- Protects the encoder at a servo motor's rear from dust, splash and knocks. It must come off for service.
- Datum: the rear bracket's rear face; distances run rearward, angles anticlockwise seen from the rear.
- Bracket: 60 mm square with 10.5 mm corner recesses. A 51.57 mm register stands 2.1 mm high, with a 1 mm seal cord on a 50 mm floor in its first 1.3 mm.
- Inside: a 47 mm board at 18.5 mm, wire loops to 28.9 mm.
- Tie screw heads, 5.5 x 3 mm, on a 60 mm circle at 31° + 90°k; each may stand 0.2 mm off.
- Fixing: M3 x 40 screws at 59° + 90°k on that circle, into threads that start 3.5 mm ahead of the datum and are 9.5 mm deep.
- A 6 mm cable leaves at the top, 6.5 mm from the datum, in a grommet for an 8 mm hole.
- The power outlet overhangs the top edge by 0.7 mm, 21 mm wide.
- Length at most 49 mm. 95 °C inside.
- 50,000 a year.

Wire loops reach 28.9 mm, so the room inside is 31.5 mm deep. With an end wall of 2.5 mm the cover is 34 mm long. It is die-cast in A380, which takes knocks and forms the lobes and notches in one shot.

The room is round, 51 mm at the rim and drafted, and clears the board by about 1.4 mm. The rim's face, the 51.6 mm seal seat and the holes are machined.

Notches 6 mm deep sink the heads of the fixing screws, which puts 8.5 mm of thread in the frame. Cores of 6.4 mm clear the tie screws' heads wherever these stand in their holes. The price is a wall of 0.85 mm between core and corner recess at the rim. Both faces are drafted, the core's more steeply, so that it thickens inward.

A relief 0.4 mm deep keeps the top edge clear of the power outlet.

CAD program (CadQuery, mm):

```python
"""Encoder cover."""

import math
import cadquery as cq

SQUARE = 60
COVER_AT = 90.5
BODY_LENGTH = 124.5
RECESS, RECESS_R, EDGE_R = 10.5, 4, 2  # the corner recesses clear the heads of the mounting screws
LEAD_IN = 0.3
DRAFT, CORE_DRAFT = 1, 3
SCREW_CIRCLE, SCREW_ANGLE = 60, 31  # eight lobes: tie screws and cover screws take turns
TIE_ANGLES = [SCREW_ANGLE + 90 * k for k in range(4)]
COVER_ANGLES = [90 - SCREW_ANGLE + 90 * k for k in range(4)]
M3_CLEAR = 3.4
COVER_SEAT_D = 51.6
COVER_LENGTH = BODY_LENGTH - COVER_AT
COVER_END_T, COVER_EDGE_R = 2.5, 0.8
COVER_ROOM_D, COVER_ROOM_R, COVER_ROOM_DRAFT, COVER_SEAT_DEEP = 51, 2, 1.8, 2.6
LOBE_CORE_D, LOBE_CORE_DEEP, LOBE_CORE_DRAFT = 6, 24, 2
HEAD_CORE_D = 6.4  # four cores take the heads of the tie screws, wherever these stand in their holes
NOTCH_DEEP, NOTCH_R = 6, 3.5
GROMMET_AT, GROMMET_HOLE = 97, 8
OUTLET_WIDE = 21
COVER_RELIEF, COVER_RELIEF_DEEP = 1, 0.4  # where the outlet base overhangs the cover


def polar(radius, angle):
    return radius * math.cos(math.radians(angle)), radius * math.sin(math.radians(angle))


SHOULDER = SQUARE / 2 - RECESS
TIE_POINTS = [polar(SCREW_CIRCLE / 2, a) for a in TIE_ANGLES]
COVER_POINTS = [polar(SCREW_CIRCLE / 2, a) for a in COVER_ANGLES]
LOBE_CORES = [(HEAD_CORE_D, TIE_POINTS), (LOBE_CORE_D, COVER_POINTS)]


def cover_skin():
    """The cover's outside, with a round room in it. Origin on the rim."""
    inner = SHOULDER + 0.1
    profile = (
        cq.Sketch()
        .rect(SQUARE, 2 * SHOULDER)
        .rect(2 * SHOULDER, SQUARE)
        .clean()
        .vertices(">X or <X or >Y or <Y")
        .fillet(EDGE_R)
        .reset()
        .vertices(cq.selectors.BoxSelector((-inner, -inner, -1), (inner, inner, 1)))
        .fillet(RECESS_R)
        .reset()
    )
    room = (
        cq.Workplane("XY")
        .circle(COVER_ROOM_D / 2)
        .extrude(COVER_LENGTH - COVER_END_T, taper=COVER_ROOM_DRAFT)
        .faces(">Z")
        .edges()
        .fillet(COVER_ROOM_R)
    )
    return (
        cq.Workplane("XY")
        .placeSketch(profile)
        .extrude(COVER_LENGTH, taper=DRAFT)
        .faces(">Z")
        .edges()
        .fillet(COVER_EDGE_R)
        .cut(room)
    )


cover = cover_skin()

# a notch beside each corner sinks the head of a cover screw
x, y = COVER_POINTS[0]
dx, dy = polar(NOTCH_R, 225)
notch = (
    cq.Workplane("XY", origin=(0, 0, COVER_LENGTH - NOTCH_DEEP))
    .moveTo(x - NOTCH_R, y)
    .threePointArc((x + dx, y + dy), (x, y - NOTCH_R))
    .lineTo(x + RECESS, y - NOTCH_R)
    .lineTo(x + RECESS, y + RECESS)
    .lineTo(x - NOTCH_R, y + RECESS)
    .close()
    .extrude(NOTCH_DEEP, taper=-CORE_DRAFT)
)
for k in range(len(COVER_ANGLES)):
    cover = cover.cut(notch.rotate((0, 0, 0), (0, 0, 1), 90 * k))

cover = (
    cover.cut(cq.Workplane("XY").circle(COVER_SEAT_D / 2).extrude(COVER_SEAT_DEEP))
    .faces("<Z")
    .edges(cq.selectors.RadiusNthSelector(-1))
    .chamfer(LEAD_IN)
)

for d, points in LOBE_CORES:
    core = (
        cq.Workplane("XY")
        .circle(d / 2)
        .extrude(LOBE_CORE_DEEP, taper=LOBE_CORE_DRAFT)
        .faces(">Z")
        .edges()
        .fillet(0.5)
    )
    for px, py in points:
        cover = cover.cut(core.translate((px, py, 0)))

cover = cover.cut(
    cq.Workplane("XY").pushPoints(COVER_POINTS).circle(M3_CLEAR / 2).extrude(COVER_LENGTH)
)

cover = cover.cut(
    cq.Workplane("XZ", origin=(0, SQUARE / 2, GROMMET_AT - COVER_AT))
    .circle(GROMMET_HOLE / 2)
    .extrude(RECESS)
)
cover = cover.cut(
    cq.Workplane("XZ", origin=(0, SQUARE / 2, 0))
    .slot2D(OUTLET_WIDE + 2 * COVER_RELIEF, 2 * COVER_RELIEF)
    .extrude(COVER_RELIEF_DEEP)
)

result = cover
```
